- Keeps a 195 g battery pack from rattling in its pocket in a floor robot.
- The pocket opens downward, and its roof is flat, 37.8 by 70.8 mm. Datum: the middle of the roof.
- The pack rests on a door below. Its top is two round cell backs, 70 mm long, running the long way of the pocket, with crowns 9.1 mm to each side of the middle.
- The crowns lie 1.4 mm under the roof, give or take 0.3 mm.
- Two screw bosses, 4 mm across, hang 1.6 mm down from the roof at 15.5 mm crosswise and ±31 mm lengthwise.
- The pack comes out downward for service, and a new one goes in.
- 30,000 robots a year.

The gap over the cells is small and uncertain, so I fill it with a soft sheet rather than with ribs that would have to fit. Foam of 2 mm is squeezed by 30% at 1.4 mm, and it still touches at 1.7.

A width of 30 mm covers both crowns with about 6 mm to spare on each side. Lengthwise it is 50 mm, which leaves 4 mm to the edges of the screw bosses and supports most of the cells' length.

The pad is cut from sheet on a steel-rule die, with corners of 2 mm so that they don't lift. It is glued to the roof. That way it stays behind when the pack is changed, and nobody has to remember it.

CAD program (CadQuery, mm):

```python
"""Battery pad. The origin is the middle of its underside, 2 mm below the middle of the roof; x runs crosswise, y the long way of the pocket, z up."""

import cadquery as cq

thickness = 2

pad = (
    cq.Workplane("XY")
    .rect(30, 50)
    .extrude(thickness)
    .edges("|Z")
    .fillet(2)
)

result = pad
```
